A robot car has two flat decks, one above the other, and this piece keeps them apart at six places.
- Distance between the decks' facing sides: 29 mm.
- Each deck is 3 mm sheet, which may measure 2.7 to 3.3, with a 3.4 mm hole on the piece's axis.
- The decks come apart for repairs, from above and from below, with a screwdriver.
- Load: if the car is lifted by one corner of the upper deck, the lower half hangs on one piece with about 6 N.
- Room: beside two of these pieces a headlight's rim comes to 3.2 mm from the piece's axis; elsewhere there is more.
- Indoors, with occasional splashes of tap water.
- Needed: 6,000 a year.

A hexagon bar already has the right section, so the pillar is PA6 bar sawn to 29 mm, drilled and tapped at both ends. Nylon doesn't rust from splashes, and the flats give pliers a hold when a screw is tight.

The bar is 6 mm across flats, so it passes the headlight's rim, 3.2 mm from the axis, with a flat turned toward it. Around an M3 thread it leaves 1.5 mm at the flats. At that section 24 mm² carry the 6 N, or 0.25 MPa.

An M3 × 10 screw goes through the deck and 6.7 to 7.3 mm into the pillar, depending on the sheet. The thread is 9 mm deep, so the screw clamps before it runs out of thread. The 2.5 mm drilling goes to 11 mm to give the tap room, and 7 mm of solid bar remain between the two holes.

The model, in build123d:

```python
"""Pillar."""

from build123d import *

DECK_GAP = 29
PILLAR_AF, PILLAR_DRILL, PILLAR_DEEP, PILLAR_TAP = 6, 2.5, 11, 9  # depth of the threads
CUT = Mode.SUBTRACT
FOOT = (Align.CENTER, Align.CENTER, Align.MIN)


def post(d, z0, z1, at=(0, 0), mode=Mode.ADD):
    with Locations((*at, z0)):
        Cylinder(d / 2, z1 - z0, align=FOOT, mode=mode)


with BuildPart() as pillar:
    with BuildSketch():
        RegularPolygon(PILLAR_AF / 2, 6, major_radius=False)
    extrude(amount=DECK_GAP)
    for face in (Plane.XY, Plane((0, 0, DECK_GAP), z_dir=(0, 0, -1))):
        with Locations(face):  # M3 at both ends
            post(3, 0, PILLAR_TAP, mode=CUT)
            post(PILLAR_DRILL, 0, PILLAR_DEEP, mode=CUT)

result = pillar.part
```
